- Anchors a wire loop to the rear of a support vest; a girth strap runs through the loop and doubles back.
- The loop is of 3 mm steel wire, 51.5 mm wide inside. The tab holds one of its long bars, and the loop must be free to tilt on it.
- On the side away from the loop the vest's canvas curves round the ribs at a radius of about 50 mm, and can be sewn.
- The wearer draws the strap by hand with about 50 N. Doubled back, that puts 100 N on the loop, square to the bar.
- Worn against chair backs; sweat and washing.
- 40 a year.

The bar must turn but not escape, so the tab is a short length of webbing wrapped round it and sewn down on itself.

I use nylon webbing 50 mm wide, which leaves 0.75 mm at each side inside the loop and spreads 100 N to 2 N per mm of width. It is 1.2 mm thick, so the two plies stay low under a chair back.

The blank is about 52 mm long. The lower ply runs 24 mm from its end to the bar's centre. The upper ply comes back round the wire, slopes down at 22° and lies flat for its last 12 mm. One row of stitching there goes through both plies and the canvas. The upper ply ends about 3.5 mm short of the lower one, so the edge steps down. The webbing is cut straight across with a hot knife, which melts the ends so that they don't fray back to the stitching in the wash, and sewn with the loop already in it.

CAD program (CadQuery, mm):

```python
"""Side tab. A short webbing, sewn down round a bar that lies along y, over the origin."""

import math
import cadquery as cq

WEBBING = 50
LIGHT_T = 1.2
EYE_SLOPE, EYE_EASE = 22, 4      # where a strap leaves the bar that it is sewn round
LOOP_WIRE = 3


def around(center, radius, degrees):
    angle = math.radians(degrees)
    return center[0] + radius * math.cos(angle), center[1] + radius * math.sin(angle)


width = WEBBING
bar = LOOP_WIRE
start, tail = -24, 12

inside = bar / 2
outside = inside + LIGHT_T
ring = inside + LIGHT_T / 2
sin, cos = math.sin(math.radians(EYE_SLOPE)), math.cos(math.radians(EYE_SLOPE))
ease = EYE_EASE * (1 - cos)
back = (ring + ring * cos - ease - LIGHT_T - 0.05) / sin

# The strap turns round the bar, slopes back down and eases into the flat tail
eye = (0, outside)
bend = (-(ring + EYE_EASE) * sin - back * cos, eye[1] + (ring + EYE_EASE) * cos - back * sin)
upper, lower = EYE_EASE - LIGHT_T / 2, EYE_EASE + LIGHT_T / 2
leave = 90 + EYE_SLOPE
halfway = (leave - 90) / 2

result = (
    cq.Workplane("XZ")
    .moveTo(start, 0)
    .lineTo(0, 0)
    .threePointArc(around(eye, outside, halfway), around(eye, outside, leave))
    .lineTo(*around(bend, upper, EYE_SLOPE - 90))
    .threePointArc(around(bend, upper, EYE_SLOPE / 2 - 90), (bend[0], bend[1] - upper))
    .lineTo(bend[0] - tail, bend[1] - upper)
    .lineTo(bend[0] - tail, bend[1] - lower)
    .lineTo(bend[0], bend[1] - lower)
    .threePointArc(around(bend, lower, EYE_SLOPE / 2 - 90), around(bend, lower, EYE_SLOPE - 90))
    .lineTo(*around(eye, inside, leave))
    .threePointArc(around(eye, inside, halfway), (0, LIGHT_T))
    .lineTo(start, LIGHT_T)
    .close()
    .extrude(width / 2, both=True)
)
```
